This is the deck of a small racing quadcopter: circuit boards and a camera pod stand on it, and four motor arms are clamped beneath it. Datum: centre of the square of board screws, x forward, y left.

- Arm screws, M3, at (±21.25, ±7.5) and (±15.25, ±15.25), enter from below and need captive threads. Standard M3 press nuts take a 4.2 mm hole.
- The second group also holds the boards. Smaller boards use M3 on a 20 mm square.
- Four soft stems, 8.5 x 4.4 mm with 1.2 mm corners, pass through at (-51, ±11.7) and (45.5, ±11.7) and must be gripped 0.2 mm tight.
- The pod's side plates, outer faces at y ±16, rest on it from x -53 to -46 and from 36 to 47.
- Two 3.4 mm battery leads drop from (-21, ±6.3) to a plug behind the tail, lower than the plate.
- A 50 N knock on one motor puts about 4 N m into its arm at the plate's edge.
- Live boards sit 3 mm above. 400 a year.

The plate lies under live boards and has battery leads running through it, so it should insulate. I rout it from 2 mm phenolic laminate, which needs no tooling at 400 a year.

The body is 33 mm wide, enough for side plates whose outer faces are 32 mm apart, and about 114 mm long to carry both ends of the pod. Wings widen it to 47 mm over the arm roots, so that the arms are held to about 30 mm from the centre.

Twelve 4.2 mm holes take press nuts, all set from above. Four of them match the small boards. Plain 3.1 mm holes couldn't hold a board there: the arm roots below begin at x ±10.2 and overlap each M3 screw by 1.3 mm, so neither a screw nor a nut gets in from below. Small boards are therefore screwed down from above. Their nuts stand 1.5 mm high, so a screw may reach 3.5 mm below a nut's top and still end within the plate. The boards stand on 1.5 mm spacers, which keep them 3 mm above the plate and rest on the nuts, so that tightening doesn't pull these out. Under larger boards these four nuts are left out, as they would halve the 3 mm of air. The stem slots are 8.3 x 4.2 mm, which gives the 0.2 mm grip. Each battery lead has its own slot, 15.5 mm long, so it can slope down through the plate instead of turning sharply. A 14 mm vent opens under the boards, and there are further openings in the nose. Inside corners are 1.1 mm or more, so a 2 mm cutter can follow them.

The model, in FreeCAD:

```python
"""Main plate."""

import math

import FreeCAD as App
import Part
from FreeCAD import Vector

PLATE_T = 2
PRESS_NUT_HOLE_D = 4.2  # standard M3 press nut
STACK, SMALL_STACK = 30.5, 20  # standard board patterns
ARM_SCREWS = (42.5, 15)
MAIN_PLATE = [(51.3, 0, 1.2), (54.2, 6.5, 14), (54.2, 16.5, 4.5), (29.5, 16.5, 4), (21.5, 23.7, 2), (11.5, 23.7, 2), (8.5, 18.5, 1.5),
              (-8.5, 18.5, 1.5), (-11.5, 23.7, 2), (-21.5, 23.7, 2), (-29.5, 16.5, 4), (-59.5, 16.5, 4.5), (-59.5, 4.5, 6), (-54.2, 0, 1.2)]
LEAD_SLOT = [(-46.5, 3.5, 1.2), (-36, 3.5, 2), (-31, 8, 1.2), (-31, 10.3, 1.1), (-43.5, 10.3, 2), (-46.5, 7, 2)]
NOSE_WINDOW = [(40.3, 0, 1.1), (36, 4.5, 2), (30.5, 4.5, 2), (28, 1.5, 2)]
NOSE_SLOT = [(27, 7.2, 1.1), (34.2, 7.2, 1.1), (35.6, 9, 1.1), (32.5, 11, 1.5), (27, 11, 1.1)]
MAIN_VENT_D = 14
TAIL_LOW, NOSE_LOW = (-51, 5), (45.5, 5)
FOOT_STEM = (8.5, 4.4)
FOOT_STEM_Y = 11.7
FOOT_STEM_R = 1.2
FOOT_GRIP = 0.2


def outline(corners):
    """A closed outline through corners (x, y, radius), listed anticlockwise."""
    points = [Vector(x, y, 0) for x, y, _ in corners]
    arcs = []
    for i, (_, _, radius) in enumerate(corners):
        corner = points[i]
        back = (points[i - 1] - corner).normalize()
        ahead = (points[(i + 1) % len(points)] - corner).normalize()
        half_angle = back.getAngle(ahead) / 2
        setback = radius / math.tan(half_angle)
        middle = corner + (back + ahead).normalize() * (radius / math.sin(half_angle) - radius)
        arcs.append((corner + back * setback, middle, corner + ahead * setback))
    edges = []
    for i, (start, middle, end) in enumerate(arcs):
        edges.append(Part.Arc(start, middle, end).toShape())
        edges.append(Part.makeLine(end, arcs[(i + 1) % len(arcs)][0]))
    return Part.Face(Part.Wire(edges))


def both_sides(half):
    """The corners of a half above the x axis, followed by their mirror images."""
    return half + [(x, -y, r) for x, y, r in reversed(half) if y]


openings = [outline(both_sides(NOSE_WINDOW))]
for slot in (LEAD_SLOT, NOSE_SLOT):
    openings.append(outline(slot))
    openings.append(outline([(x, -y, r) for x, y, r in reversed(slot)]))

dx, dy = (FOOT_STEM[0] - FOOT_GRIP) / 2, (FOOT_STEM[1] - FOOT_GRIP) / 2
stem_r = FOOT_STEM_R - FOOT_GRIP / 2
for x, _ in (TAIL_LOW, NOSE_LOW):
    for y in (FOOT_STEM_Y, -FOOT_STEM_Y):
        openings.append(outline([(x - dx, y - dy, stem_r), (x + dx, y - dy, stem_r),
                                 (x + dx, y + dy, stem_r), (x - dx, y + dy, stem_r)]))

cutters = [opening.extrude(Vector(0, 0, PLATE_T)) for opening in openings]
cutters.append(Part.makeCylinder(MAIN_VENT_D / 2, PLATE_T))
for length, width in ((STACK, STACK),
                      (SMALL_STACK, SMALL_STACK),  # screwed from above, as the arm roots lie below
                      ARM_SCREWS):
    for x in (-length / 2, length / 2):
        for y in (-width / 2, width / 2):
            cutters.append(Part.makeCylinder(PRESS_NUT_HOLE_D / 2, PLATE_T, Vector(x, y, 0)))

plate = outline(both_sides(MAIN_PLATE)).extrude(Vector(0, 0, PLATE_T))
result = plate.cut(cutters)
Part.show(result)
```
